A hinged lid covers one end of a pool robot and the filter below it. Datum: robot centre; x outward, y across, z up from the track line; mm.

- Hinge axis: x 181, z 135. Two eyes at y ±88 have seats 1.5 outside the axis, facing 50° above horizontal. Their 2.9 mm screws lie 13 and 32 up the slope.
- A catch bracket at x 60, z 227 has the same slope and screw size, at y ±9.
- The catch is 40 wide, its paddle 112, ending at x 91, underside z 251, with fingers beneath.
- A fixed bridge ends at x 41.5, z 264. Side walls' edges run through (x, z) 59, 236; 59, 164; 96, 162; 120, 135; 131, 108.
- Shut, it holds down a filter whose top is at x 88, z 228.5. Open, it turns 95° and rests on its lower lip.
- Sun, chlorinated water. 60,000 a year.

Hinge seats and bracket seat all face 50° above horizontal, and I let the mould open that way too. Every screw boss then draws straight, without a slide.

The lid is one ASA skin, 2.5 mm thick, since it lies in the sun. A scoop in its top takes the catch's paddle. Under the paddle the floor drops further to z 231.5, in a well 56 mm wide, which gives fingers about 20 mm. The well has a second use: its underside lies at z 229, 0.5 mm over the filter, and so keeps it seated.

The catch itself passes through a gap 41.2 mm wide, whose sides also keep it in place.

When the lid is open its weight, and any hand that leans on it, lands on the lower lip. The lip is stepped out by 4 mm, and three ribs of 1.6 mm at each hinge stiffen it. The middle one ties it to both screw bosses; the outer two run 7 mm to either side and tie it to the skin there.

The part in CadQuery (millimetres):

```python
"""Lid."""

import math
import cadquery as cq

DRAFT = 0.6
SLOPE = math.tan(math.radians(DRAFT))
SKIN = 2.5
RIB = 1.8
BIG, MID, SMALL = 4.2, 3.5, 2.9  # thread-forming screws
PILOT = {BIG: 3.3, MID: 2.8, SMALL: 2.3}
BOSS = {BIG: 9, MID: 7.6, SMALL: 6.4}
HINGE_X = 181
HINGE_Z = 135
HINGE_Y = 88
FRAME_Y = 162
HOOD_CENTRE, HOOD_FOOT, HOOD_WAIST = 20, (163.2, 125), (160.8, 168)
HOOD = [(0, 244.5, 119, 239.5, 141, 230.5), (8, 246.6, 119, 241.6, 141, 232.5), (16, 252, 121, 246.8, 142, 238),
        (24, 253, 125, 248, 144, 241), (32, 245.5, 130, 241.3, 146, 236.5), (40, 238, 133, 233.6, 147, 228.8),
        (48, 230.5, 134, 225.8, 147, 221), (56, 225, 133, 220, 146, 215), (64, 222, 132, 217, 145, 212), (72, 222, 132, 217, 145, 212)]
LID_EDGE = [(32.3, 371, 0), (44.5, 235.8, 0), (59.6, 231.8, 20), (59.6, 164.7, 10.5), (96.2, 162.9, 28.4), (120.9, 135.7, 60), (130, 113, 6), (135.5, 108, 2),
            (129.5, 85, 6), (138, 73.7, 5), (282, 226.3, 0), (282, 371, 0)]
LIP_STEP, LIP_AT, LIP_ANGLE = 4, (136, 108), 33
LIP_HALF = [(163.5, -60, 0), (161, 8, 150), (146, 53.5, 4), (133, 58.5, 20), (0, 67.5, 900)]  # the hood's outline where the lip starts to flare
LID_PULL = 50  # the mould opens this far above the horizontal
SCOOP_Z, SCOOP_FLOOR, SCOOP_FLARE = 243.5, [(30, -50, 0), (125, -38, 0), (125, 38, 0), (30, 50, 0)], 0.7
SCOOP_BACK, BACK_FLARE = (66, 257), 0.25  # the step under the catch's paddle
WELL_Z, WELL_X, WELL_HALF, WELL_RAMP = 231.5, 95, 28, 1.08  # room for the fingers under the paddle
EYE_R = 5
EYE_SCREWS = (13, 32)
EYE_SEAT = 1.5
CATCH_AT = (60, 227)
CATCH_SCREWS = (-9, 9)
CATCH_HALF = 20
XY, XZ = cq.Plane.named("XY"), cq.Plane.named("XZ")


def mirrored(half):
    """The whole outline from its half at u >= 0."""
    return half + [(-u, v, r) for u, v, r in half[::-1] if u]


def oblong(w, h, r=0, u=0, v=0):
    return [(u + a * w / 2, v + b * h / 2, r) for a, b in ((1, -1), (1, 1), (-1, 1), (-1, -1))]


def outline(corners, z=0, grow=0):
    """A closed wire at height z through rounded corners, moved outward by grow."""
    points = [cq.Vector(u, v, z) for u, v, _ in corners]
    hand = math.copysign(1, sum(a.x * b.y - a.y * b.x for a, b in zip(points, points[1:] + points[:1])))
    bends = []
    for k, point in enumerate(points):
        come, go = (point - points[k - 1]).normalized(), (points[(k + 1) % len(points)] - point).normalized()
        turn = math.atan2(come.cross(go).z, come.dot(go))
        point = point + (come + go).cross(cq.Vector(0, 0, hand)) * (grow / (1 + come.dot(go)))
        r = corners[k][2] and max(corners[k][2] + grow * math.copysign(1, turn * hand), 0.3)
        run = r * math.tan(abs(turn) / 2)
        middle = point
        if r:
            middle = point + (go - come).normalized() * (r / math.cos(turn / 2) - r)
        bends.append((point - come * run, middle, point + go * run))
    edges = []
    for (start, middle, end), following in zip(bends, bends[1:] + bends[:1]):
        if (end - start).Length > 1e-6:
            edges.append(cq.Edge.makeThreePointArc(start, middle, end))
        if (following[0] - end).Length > 1e-6:
            edges.append(cq.Edge.makeLine(end, following[0]))
    return cq.Wire.assembleEdges(edges)


def placed(solid, at):
    return cq.Workplane(obj=solid.moved(cq.Location(at)))


def tiers(corners, *levels, at=XY):
    """A solid through the outline at each (height, grow)."""
    return placed(cq.Solid.makeLoft([outline(corners, z, grow) for z, grow in levels], True), at)


def prism(corners, z0, z1, grow=0, at=XY):
    return placed(cq.Solid.extrudeLinear(outline(corners, z0, grow), [], cq.Vector(0, 0, z1 - z0)), at)


def drafted(corners, z0, z1, slope=SLOPE, at=XY):
    """The outline at z0, narrowing toward z1 by the draft."""
    return tiers(corners, (z0, 0), (z1, -abs(z1 - z0) * slope), at=at)


def peg(d, z0, z1, spot=(0, 0), slope=SLOPE, at=XY):
    """A boss or core pin, d across at z0, narrowing toward z1."""
    h = abs(z1 - z0)
    return placed(cq.Solid.makeCone(d / 2, d / 2 - h * slope, h, cq.Vector(*spot, z0), cq.Vector(0, 0, z1 - z0)), at)


def pilot(screw, mouth, floor, spot=(0, 0), at=XY):
    """The cored hole for a thread-forming screw, with its lead-in."""
    lead = math.copysign(0.5, floor - mouth)
    return peg(PILOT[screw] + 0.15, mouth, floor, spot, 0.013, at).union(peg(PILOT[screw] + 1, mouth, mouth + lead, spot, 1, at))


def pull_plane(x, z, lift=0):
    """Square to the lid's pull at that point: X runs down the lid's slope, Y across the robot."""
    a = math.radians(LID_PULL)
    return cq.Plane((x + lift * math.cos(a), 0, z + lift * math.sin(a)), (math.sin(a), 0, -math.cos(a)), (math.cos(a), 0, math.sin(a)))


def hood(grow):
    """The skin that lids and bridge are cut from, moved outward by grow."""
    sections = []
    for angle, crown, y2, r2, y1, r1 in [(-a, *rest) for a, *rest in HOOD[:0:-1]] + HOOD:
        a = math.radians(angle)
        at = lambda y, r: cq.Vector(r * math.sin(a), y, HOOD_CENTRE + r * math.cos(a))
        foot, waist, low, high = [(y + grow * u, r + grow * v) for (y, r), u, v in ((HOOD_FOOT, 1, 0.5), (HOOD_WAIST, 1, 0), ((y1, r1), 0.8, 0.75), ((y2, r2), 0.2, 1))]
        edges = [
            cq.Edge.makeLine(at(-foot[0], foot[1]), at(*foot)),
            cq.Edge.makeThreePointArc(at(*foot), at(*waist), at(*low)),
            cq.Edge.makeLine(at(*low), at(*high)),
            cq.Edge.makeThreePointArc(at(*high), at(0, crown + grow), at(-high[0], high[1])),
            cq.Edge.makeLine(at(-high[0], high[1]), at(-low[0], low[1])),
            cq.Edge.makeThreePointArc(*[at(-y, r) for y, r in (low, waist, foot)]),
        ]
        sections.append(cq.Wire.assembleEdges(edges))
    return cq.Workplane(obj=cq.Solid.makeLoft(sections))


def lid_body(inset):
    """The hood with its flared lower lip and the scoop for the catch; inset gives the room inside."""
    a = math.radians(LIP_ANGLE)
    normal = cq.Vector(-math.sin(a), 0, math.cos(a))
    lip = cq.Plane(cq.Vector(LIP_AT[0], 0, LIP_AT[1]) - normal * (0.4 * inset), cq.Vector(0, -1, 0), normal)
    flare = tiers(mirrored(LIP_HALF), (-70, 30), (-4.5, 7 - inset), (6, -3.5 - inset), at=lip)
    scoop = tiers(SCOOP_FLOOR, (SCOOP_Z - inset, inset / 2), (SCOOP_Z + 25, inset / 2 + (25 + inset) * SCOOP_FLARE))
    floors = [(WELL_Z - inset + rise, WELL_X + 0.4 * inset + WELL_RAMP * rise, 2 * WELL_HALF + 1.2 * inset + rise) for rise in (0, SCOOP_Z - WELL_Z + 0.5)]
    well = cq.Workplane(obj=cq.Solid.makeLoft([outline(oblong(front - 50, wide, 0, (front + 50) / 2), z) for z, front, wide in floors], True))
    x, z = SCOOP_BACK
    step = prism([(0, z, 0), (x, z, 0), (x + 40 * BACK_FLARE, z - 40, 0), (0, z - 40, 0)], -90, 90, -inset, XZ)
    return hood(-inset).union(hood(LIP_STEP - inset).intersect(flare)).cut(scoop.union(well).cut(step))


def lid_trim():
    """What the lid keeps of the hood, with the gap for its catch."""
    gap = drafted(oblong(36, 2 * CATCH_HALF + 1.2, 1, SCOOP_BACK[0] - 20.8), 250, 266)
    return prism(LID_EDGE, -190, 190, at=XZ).cut(gap)


def lid_bosses():
    """Plane and place of each screw boss in the lid."""
    return [(pull_plane(HINGE_X, HINGE_Z, EYE_SEAT), (-n, y)) for n in EYE_SCREWS for y in (-HINGE_Y, HINGE_Y)] + [(pull_plane(*CATCH_AT), (0, y)) for y in CATCH_SCREWS]


hinge = pull_plane(HINGE_X, HINGE_Z)

# they stiffen the lip, on which the open lid rests; the middle one at each hinge runs through the bosses, the others pass beside them
ribs = cq.Workplane()
for y in (-HINGE_Y, HINGE_Y):
    for aside in (-7, 0, 7):
        ribs = ribs.union(drafted(oblong(48, RIB - 0.2, 0, -14, y + aside), EYE_SEAT + 0.3, 26, slope=-SLOPE, at=hinge))
ribs = ribs.cut(cq.Workplane("XZ").moveTo(HINGE_X, HINGE_Z).circle(EYE_R + 1).extrude(FRAME_Y, both=True))
ribs = ribs.cut(prism(oblong(20, 2 * FRAME_Y, 0, 10), 0, 4.3, at=hinge))

bosses = cq.Workplane()
for plane, spot in lid_bosses():
    bosses = bosses.union(peg(BOSS[SMALL], 0, 26, spot, -SLOPE, plane))
bosses = bosses.union(ribs).intersect(lid_body(SKIN / 2))

lid = lid_body(0).cut(lid_body(SKIN)).union(bosses).intersect(lid_trim())
for plane, spot in lid_bosses():
    lid = lid.cut(pilot(SMALL, 0, 8, spot, plane))

result = lid
```
